Protects a suspension pivot's angle sensor on the outside of a rough-ground vehicle, six a year.

- Datum: the outer face of a steel boss, 130 mm in diameter, whose axis is horizontal. The boss protrudes at least 6 mm from the bracket round it.
- On the boss face sits a bolted flange, 100 mm in diameter. The sensor in its centre ends 33 mm from the face.
- The sensor's 4 mm lead runs straight out to 55 mm, then turns up to an electronics box above.
- The boss has two M6 threads, 14 mm deep, on a 114 mm circle, level with the axis.
- A turned tyre passes outside: stay within 140 mm of the boss face.
- No working load, but stones, mud, and the occasional boot.
- The sensor must be reachable without disturbing the pivot.

A closed cup over the boss does the job, turned from aluminium 6061-T6 and painted. It is 150 mm across and reaches 90 mm from the boss face, which gives the lead room to turn at 55 mm and stays well inside the 140 mm limit.

A 6 mm lip with a 130.4 mm bore slips over the boss and centres the cup. Behind the lip the bore steps down to 122 mm, so the cup seats on the boss face. The wall is 14 mm and the end 8 mm, ample against stones and boots.

Two M6 × 100 screws pass through the end and run inside the cup to the boss, where 10 mm of thread engages. On their 114 mm circle they clear both the 100 mm flange and the bore. Undoing them frees the sensor and leaves the pivot alone.

The lead leaves by a 7 mm hole in the top, 55 mm from the face. It isn't sealed, so some water can enter there. Without a drain, that water would gather in the cup and could rise to the sensor. A second 7 mm hole, through the bottom of the wall, straight below the first, lets it out.

The model, in FreeCAD:

```python
"""Pivot cap. The boss face is z = 0; z points outward along the pivot's axis, and y points up."""

import math
import FreeCAD as App
import Part
from FreeCAD import Vector

DOWN = (0, 0, -1)
CLEAR = {3: 3.4, 4: 4.5, 5: 5.5, 6: 6.6, 8: 9, 10: 11, 12: 13.5, 16: 17.5}


def polar(radius, degrees):
    return radius * math.cos(math.radians(degrees)), radius * math.sin(math.radians(degrees))


def circle_of(radius, count):
    return [polar(radius, 360 * k / count) for k in range(count)]


def level(points, z):
    return [(x, y, z) for x, y in points]


BOSS_R = 65
CAP_SCREWS, CAP_L = circle_of(57, 2), 90
PIVOT_CAP = [(BOSS_R + 0.2, -6, 0.5), (75, -6, 0.5), (75, CAP_L - 14), (70, CAP_L, 2), (0, CAP_L), (0, CAP_L - 8), (61, CAP_L - 8), (61, 0), (BOSS_R + 0.2, 0)]
# points, along, d, depth
PIVOT_CAP_HOLES = [(level(CAP_SCREWS, CAP_L), DOWN, CLEAR[6], 8), ([(0, 75, 55)], (0, -1, 0), 7, 15),
                   ([(0, -75, 55)], (0, 1, 0), 7, 15)]  # the lead's hole on top, the drain below


def chamfered(profile):
    """The corners of a turned profile, with their chamfers cut."""
    points = []
    for before, corner, after in zip(profile[-1:] + profile, profile, profile[1:] + profile):
        for other in (before, after) if len(corner) > 2 else ():
            share = corner[2] / math.dist(corner[:2], other[:2])
            points.append(tuple(c + (o - c) * share for c, o in zip(corner[:2], other[:2])))
        if len(corner) == 2:
            points.append(corner)
    return points


def turned(profile):
    points = [Vector(r, 0, z) for r, z in chamfered(profile)]
    face = Part.Face(Part.makePolygon(points + points[:1]))
    return face.revolve(Vector(0, 0, 0), Vector(0, 0, 1), 360)


def pins(points, along, d, length):
    return [Part.makeCylinder(d / 2, length, Vector(*point), Vector(*along)) for point in points]


def drilled(piece, table):
    for points, along, d, depth in table:
        for pin in pins(points, along, d, depth):
            piece = piece.cut(pin)
    return piece


result = drilled(turned(PIVOT_CAP), PIVOT_CAP_HOLES)
Part.show(result)
```
